Please design the idler that guides peeled cover film in a tape feeder. Each feeder has four, so we need 80,000 a year.

The film is 5.4 mm wide and runs at up to 98 mm/s. It pulls with up to 2.5 N and may wrap half the roller, which puts 5 N on the journal. It must not wander off sideways.

The roller turns freely on a fixed metal journal 4.6 mm in diameter, either nickel-plated bronze or stainless steel. Measured along the journal from the lever that carries it, the free length is 6.9 mm; a flat retainer closes the outer end. Both end faces may touch their neighbours while turning. The feeder works indoors at 10 to 40 °C, and nobody will oil this place.

With 5 N on a 4.6 mm journal the pressure is only 5/(4.6 x 6.6) = 0.16 MPa, so a plain acetal bore can run dry on either metal. No bearing is needed. The bore is 4.8 mm, which gives 0.2 mm of play, and the length of 6.6 mm leaves 0.3 mm between lever and retainer.

The film runs in a groove 1 mm deep between two flanges, 12.4 mm across. The flanges stand 5.6 mm apart at the rim, so the 5.4 mm film enters freely. They slope in to 5.1 mm at the floor, so the film's edges meet the slopes and are centred.

The roller is injection moulded. The groove would lock it in a mould that opened endways, so the halves part along the axis and a side core forms the bore. The gate lies in a pocket 0.5 mm deep in one end face, where its stub cannot rub on the lever.

The model, in FreeCAD:

```python
"""Film roller."""

import math
import FreeCAD as App
import Part
from FreeCAD import Vector

FILM_W = 5.4
ROLLER_W = 6.6
ROLLER_D = 12.4
FILM_TRACK = FILM_W + 0.2
FILM_TRACK_D = 10.4
ROLLER_BORE = 4.8
ROLLER_GATE_R, GATE_POCKET_D, GATE_SINK = (ROLLER_BORE + FILM_TRACK_D) / 4, 1.8, 0.5  # a moulded wheel's gate lies under its running face


def turned(corners):
    """Half a section through corners (radius, z) or (radius, z, rounding), revolved about Z."""
    points = [Vector(c[0], 0, c[1]) for c in corners]
    turns = []
    for k, (p, corner) in enumerate(zip(points, corners)):
        if len(corner) == 2:
            turns.append([p])
            continue
        a, b = (points[k - 1] - p).normalize(), (points[(k + 1) % len(points)] - p).normalize()
        half = a.getAngle(b) / 2
        run = corner[2] / math.tan(half)
        middle = (a + b).normalize() * (corner[2] * (1 / math.sin(half) - 1))
        turns.append([p + a * run, p + middle, p + b * run])
    edges = []
    for turn, following in zip(turns, turns[1:] + turns[:1]):
        if len(turn) == 3:
            edges.append(Part.Arc(*turn).toShape())
        edges.append(Part.LineSegment(turn[-1], following[0]).toShape())
    return Part.Face(Part.Wire(edges)).revolve(Vector(0, 0, 0), Vector(0, 0, 1), 360)


r, track, bore, rim = ROLLER_D / 2, FILM_TRACK_D / 2, ROLLER_BORE / 2, (ROLLER_W - FILM_TRACK) / 2
roller = turned([(bore, 0), (r, 0), (r, rim), (track, rim + 0.25, 0.3), (track, ROLLER_W - rim - 0.25, 0.3), (r, ROLLER_W - rim),
                 (r, ROLLER_W), (bore, ROLLER_W)])
roller = roller.cut(Part.makeCylinder(GATE_POCKET_D / 2, GATE_SINK, Vector(ROLLER_GATE_R, 0, 0)))

result = roller
Part.show(result)
```
